Behind the cooler of a pump robot, this partition keeps hot air from flowing back below deck level to the fan; 40 are needed a year. Taking heights from the ground and widths from the centre plane, the cooler's rear rim carries a soft seal 20 mm wide and 10 mm thick, whose outer edge runs 262 mm out on each side and along the bottom at 488, and it should be squeezed to 7 mm by a flat face. Around it lie a floor panel at 480, tank walls at 270 mm out with tops at 735, hull sides at 476 mm out, a deck whose underside is at 767 beyond 450 mm out, and an upper partition that starts at 770; two 4 mm aerial leads cross at 440 mm out on the right and 751 up, and the place is warm and damp.

The partition only has to stop air and press evenly on a sponge, so a flat 2 mm sheet is enough. It is laser-cut in 304, which stands the damp and welds to the stainless tank walls.

The shape is a U with two wings. The uprights run from 242 to 270 mm out: they cover the whole 20 mm seal and reach the tank walls. The bottom strip, from 480 to 508 mm up, meets the floor panel and covers the seal's lower run. Everything inside stays open for the cooler's air.

Above the tanks the wings fill the slot out to the hull sides. Their top edge is at 766 under the deck and 769 where the deck is cut away, so 1 mm remains and neither the deck nor the upper partition is held up by the sill. A 16 mm hole in the right wing, at the leads' crossing, takes a grommet for both.

CAD program (CadQuery, mm):

```python
"""Cooler sill."""

import cadquery as cq

HULL_T = 4
HULL_Y = 480
DECK_Z = 770
DECK_T = 3
DECK_INNER = 450
SILL_Z = DECK_Z - DECK_T
INNER_Y = HULL_Y - HULL_T
TANK_Y = 270
TANK_TOP = 735
SKIN_T = 2
SIDE_END = 612
COOLER_HALF = 262
COOLER_Z = (488, 1112)
COOLER_RIM = 20
SILL_LEAD = (440, 751)


def both(points):
    """Points of the left side, then their mirror images back along the right."""
    return [(-abs(y), z) for y, z in points] + [(abs(y), z) for y, z in reversed(points)]


AIR_FLOOR_Z = COOLER_Z[0] - 8

window, top, under = COOLER_HALF - COOLER_RIM, DECK_Z - 1, SILL_Z - 1
half = [
    (TANK_Y, AIR_FLOOR_Z),
    (TANK_Y, TANK_TOP),
    (INNER_Y, TANK_TOP),
    (INNER_Y, under),
    (DECK_INNER - 2, under),
    (DECK_INNER - 2, top),
    (window, top),
    (window, COOLER_Z[0] + COOLER_RIM),
]

result = (
    cq.Workplane("YZ", origin=(SIDE_END, 0, 0))
    .polyline(both(half))
    .close()
    .moveTo(*SILL_LEAD)
    .circle(16 / 2)
    .extrude(SKIN_T)
)
```
